- Carries a plastic robot wheel on a gearmotor's shaft. All distances run outward from the gearbox's front face.
- Shaft: 6 mm across, ending at 21 mm, with a flat (5.5 mm over it) from 9 mm to the end. A retaining ring occupies it up to 6.7 mm.
- Wheel: a 12 mm hexagon socket from 20 to 32 mm, then a web from 32 to 35 mm with a 6.1 mm hole.
- An M4 screw from outside keeps the wheel on. Its clamping force must not rest on the plastic.
- Torque: 0.3 N m steady, 0.6 N m peak, both directions.
- The wheel's load, up to 35 N, acts at 31 mm.
- The wheel must come off while this part stays on the shaft.
- 8,000 needed each year, for dry indoor use.

The socket is a 12 mm hexagon, so I start from 12 mm hexagon bar and leave its flats as they are. C360 brass cuts fast, taps cleanly and needs no plating indoors. Each piece is sawn, bored from one end, turned down at the other and cross-drilled.

The body is 25 mm long, from 7 to 32 mm, just clear of the retaining ring. A 6 mm bore 15 mm deep takes 14 mm of shaft. Two M3 set screws, 5 and 11 mm from the inner end, both bear on the flat. They sit short of the wheel's socket, so they can be reached once the wheel is off, and don't touch it when it's on.

At the outer end a collar 6 mm across and 3 mm long passes through the web and ends flush with it. The M4 screw tightens against this brass, and its head only overlaps the plastic. An M4 thread runs in from the collar to meet the bore.

The model, in build123d:

```python
"""Coupler. Its axis is z, pointing outward; z = 0 is its inner end, 7 mm out from the gearbox's front face."""

import math
from build123d import *

SHAFT_D = 6
COUPLER_AF, COUPLER_L, COUPLER_BORE_L, COUPLER_DRILL, COUPLER_DRILL_L = 12, 25, 15, 5.8, 15.6
COUPLER_CHAMFER, COUPLER_LAND_R, SET_SCREW_D, SET_SCREW_ZS = 0.5, 5.7, 3, (5, 11)
COLLAR_D, COLLAR_L, COLLAR_CHAMFER = 6, 3, 0.3  # passes through the wheel's web, so that the wheel screw seats on brass
UP = (Align.CENTER, Align.CENTER, Align.MIN)
COUPLER_CORNER_R = COUPLER_AF / math.sqrt(3)
DRILL_POINT = math.tan(math.radians(90 - 118 / 2))  # length of a drill's point for each mm of its radius

r, c, out = SHAFT_D / 2, COUPLER_CHAMFER, COUPLER_CORNER_R + 0.1
land, collar, end = COUPLER_LAND_R, COLLAR_D / 2, COUPLER_L + COLLAR_L
with BuildPart() as coupler:
    with BuildSketch(Plane.XZ):
        Polygon((r + c, 0), (land, 0), (out, out - land), (out, COUPLER_L - out + land), (land, COUPLER_L),
                (collar, COUPLER_L), (collar, end - COLLAR_CHAMFER), (collar - COLLAR_CHAMFER, end), (2, end),
                (2, COUPLER_DRILL_L + (COUPLER_DRILL / 2 - 2) * DRILL_POINT), (COUPLER_DRILL / 2, COUPLER_DRILL_L), (COUPLER_DRILL / 2, COUPLER_BORE_L), (r, COUPLER_BORE_L), (r, c), align=None)
    revolve(axis=Axis.Z)
    with BuildSketch():
        RegularPolygon(COUPLER_AF / 2, 6, major_radius=False)
    extrude(amount=end, mode=Mode.INTERSECT)
    with Locations(*[Location((0, 0, z), (-90, 0, 0)) for z in SET_SCREW_ZS]):
        Cylinder(SET_SCREW_D / 2, COUPLER_AF, align=UP, mode=Mode.SUBTRACT)  # tapped; both set screws bear on the shaft's flat

result = coupler.part
```
